- The seat of a palletizing robot on its welded stand. Datum: the robot's turning axis, x to the front.
- Above: the robot's cast base, which covers x = −460 to 360 and y = ±360 and must bear flat. Its flange is 30 mm thick under the heads of eight M20 screws at (325, ±220), (±220, ±325) and (−310, ±325). Two 16 mm pins at (165, 332) and (−165, −332) locate it.
- Below: 100 mm square tubes, centred on x = ±310 and y = ±310, to which it is welded.
- A fitter reaches up from below to the cable passage at (0, 0) and a cable clamp at (−172, −129). The opening is then closed against oil by a screwed cover.
- Loads: 13 kN of weight; up to 25 kN m overturning and 16 kN m about the axis in a crash.
- One a robot, 300 a year.

Welding pulls any plate out of flat, and the base has to bear all round. So the blank is laser-cut from 25 mm S235, welded to the stand, and only then milled. The cut is a strip 740 mm wide across the plate, which takes in the whole base, and 3 mm deep, measured at the highest spot. A welded plate of this size is easily 2 mm out of flat: a 1 mm cut would pass 1 mm above the deepest hollows, while 3 mm still takes 1 mm off them. Threads and pin holes are made after that, so they match the finished face.

All eight M20 threads lie above a tube, which backs the plate where the screws pull. The cut leaves at least 22 mm, which is room for 20 mm of engagement by a 50 mm screw.

The plate is 950 × 1,100 mm, which leaves a margin round tubes and base, with 150 mm corner radii. One 300 mm hole, centred at (−80, −60), takes in both the cable passage and the clamp. Ten M6 threads round it, from below, hold the cover.

The part in build123d (millimetres):

```python
"""Top plate."""

from collections import namedtuple
from math import acos, atan2, cos, degrees, dist, radians, sin
from build123d import *

TOP_T = 25
BED_T = 22  # milled after welding, 3 below the highest spot, as the plate may be 2 out of flat
LEAD = 1  # lead-in chamfers
PITCH = {3: 0.5, 4: 0.7, 5: 0.8, 6: 1, 8: 1.25, 10: 1.5, 12: 1.75, 16: 2, 20: 2.5}
BASE_SIDE = 720
BASE_BOLTS = [(sx * a, sy * b) for a, b in ((325, 220), (220, 325)) for sx in (1, -1) for sy in (1, -1) if sx * a != -325] + [(-310, 325), (-310, -325)]
BASE_DOWELS, DOWEL_SUNK = [(165, 332), (-165, -332)], 18
LOW = (Align.CENTER, Align.CENTER, Align.MIN)


def polar(r, angle, x=0, y=0):
    return x + r * cos(radians(angle)), y + r * sin(radians(angle))


def ring(pcd, count, first=0, x=0, y=0):
    return [polar(pcd / 2, first + 360 * k / count, x, y) for k in range(count)]


def grid(a, b, x=0, y=0):
    return [(x + sx * a, y + sy * b) for sx, sy in ((1, 1), (-1, 1), (-1, -1), (1, -1))]


def corners(points, r=0):
    """The circles (x, y, r) that round an anticlockwise polygon; a point may carry its own radius. Hollow corners get a negative one."""
    circles = []
    for a, b, c in zip([points[-1], *points], points, [*points[1:], points[0]]):
        u, v = ((Vector(*p[:2]) - Vector(*b[:2])).normalized() for p in (a, c))
        radius = b[2] if len(b) > 2 else r
        centre = Vector(*b[:2]) + (u + v).normalized() * (radius / sin(acos(u.dot(v)) / 2))
        circles.append((centre.X, centre.Y, radius if v.cross(u).Z > 0 else -radius))
    return circles


def belt(circles, inset=0.0):
    """The arcs (x, y, r, first angle, sweep) of a belt that runs anticlockwise round the circles."""
    ways = [degrees(atan2(b[1] - a[1], b[0] - a[0]) - acos(round((a[2] - b[2]) / dist(a[:2], b[:2]), 12))) for a, b in zip(circles, [*circles[1:], circles[0]])]
    return [(x, y, r - inset, come, (go - come) % 360 if r > inset else -((come - go) % 360)) for (x, y, r), come, go in zip(circles, [ways[-1], *ways], ways)]


def outline(circles, inset=0.0, plane=Plane.XY):
    """The face within such a belt."""
    if len(circles) == 1:
        return plane * Face(Wire.make_circle(circles[0][2] - inset, Plane((*circles[0][:2], 0))))
    arcs, edges = belt(circles, inset), []
    for (x, y, r, come, sweep), (u, v, s, go, _) in zip(arcs, [*arcs[1:], arcs[0]]):
        edges.append(Edge.make_three_point_arc(*[polar(r, come + sweep * k / 2, x, y) for k in range(3)]))
        if dist(polar(r, go, x, y), polar(s, go, u, v)) > 0.001:
            edges.append(Edge.make_line(polar(r, go, x, y), polar(s, go, u, v)))
    return plane * Face(Wire(edges))


Cut = namedtuple("Cut", "kind side level spots d depth cored turn", defaults=(0, 0))


def way(side):
    return Vector(*[(axis == side[1]) * (1 if side[0] == "+" else -1) for axis in "XYZ"])


def on(side, level, spots):
    """Places on a face, with z pointing out of it."""
    k = "XYZ".index(side[1])
    return [Plane((*spot[:k], level, *spot[k:]), x_dir=(0, 1, 0) if k == 0 else (1, 0, 0), z_dir=way(side)).location for spot in spots]


def mouths(cut):
    return [Rot(0, 0, cut.turn) * place for place in on(cut.side, cut.level, cut.spots)]


def tap_drill(cut):
    """Diameter and depth of a tapped hole's core."""
    return round(cut.d - PITCH[cut.d] + 0.01, 1), cut.depth + 3 * PITCH[cut.d]


def machine(cuts):
    """Cuts the features into the part that is being built."""
    tools = []
    for cut in cuts:
        r, deep = cut.d / 2, cut.depth
        if cut.kind == "slot":
            ends = [place.position for place in mouths(cut)]
            tools.append(Solid.extrude(outline([(end.X, end.Y, r) for end in ends], plane=Plane.XY.offset(cut.level)), -deep * way(cut.side)))
            continue
        if cut.kind == "face":
            flank = [(r, deep), (r, 0)]
        elif cut.kind in ("seat", "mouth"):
            flank = [(r + LEAD, 0), (r, -LEAD), (r, -deep)]
        elif cut.kind.endswith("tap"):
            core, drilled = tap_drill(cut)
            flank = [(r, 0), (r, -deep), (core / 2, -deep), (core / 2, -drilled)]
        else:
            flank = [(r, 0), (r, -deep)]
        inner = cut.cored if cut.kind == "groove" else 0
        tool = turned([(inner, flank[0][1]), *[(2 * x, z) for x, z in flank], (inner, flank[-1][1])])
        tools += [place * tool for place in mouths(cut)]
    add(tools, mode=Mode.SUBTRACT)


def turned(profile):
    """A body of revolution about Z from its (diameter, z) corners."""
    with BuildPart() as body:
        with BuildSketch(Plane.XZ):
            with BuildLine():
                Polyline([(d / 2, z) for d, z in profile], close=True)
            make_face()
        revolve(axis=Axis.Z)
    return body.part


def clamp_holes(side, level, spots, depth):
    """Reamed in one jig for M6 fitted bolts, which hold and locate the plate in all its set-ups"""
    return Cut("clamp", side, level, spots, 7, depth)


Flat = namedtuple("Flat", "thickness rim windows cuts", defaults=((), ()))


def discs(d, spots):
    return [[(*spot, d / 2)] for spot in spots]


def flat_part(flat):
    with BuildPart() as part:
        extrude(outline(flat.rim), flat.thickness, dir=(0, 0, 1))
        for window in flat.windows:
            extrude(outline(window), flat.thickness, dir=(0, 0, 1), mode=Mode.SUBTRACT)
        if flat.cuts:
            machine(flat.cuts)
    return part.part


TABLE_W = 1400
HAND_HOLE, HAND_HOLE_D, COVER_SCREWS = (-80, -60), 300, (326, 10, 0)  # under the waist's bore and the loom's clamp
TOP_PLATE = Flat(TOP_T, corners(grid(475, 550), 150), discs(HAND_HOLE_D, [HAND_HOLE]),
                 [clamp_holes("+Z", TOP_T, grid(180, 430), TOP_T + 1), Cut("jig tap", "+Z", BED_T, BASE_BOLTS, 20, BED_T + 5), Cut("ream", "+Z", BED_T, BASE_DOWELS, 16, DOWEL_SUNK),
                  Cut("jig tap", "-Z", 0, ring(*COVER_SCREWS, *HAND_HOLE), 6, 13)])
BED_HALF = BASE_SIDE / 2 + 10

with BuildPart() as plate:
    add(flat_part(TOP_PLATE))
    with Locations((0, 0, BED_T)):
        Box(TABLE_W, 2 * BED_HALF, TOP_T, align=LOW, mode=Mode.SUBTRACT)

result = plate.part
```
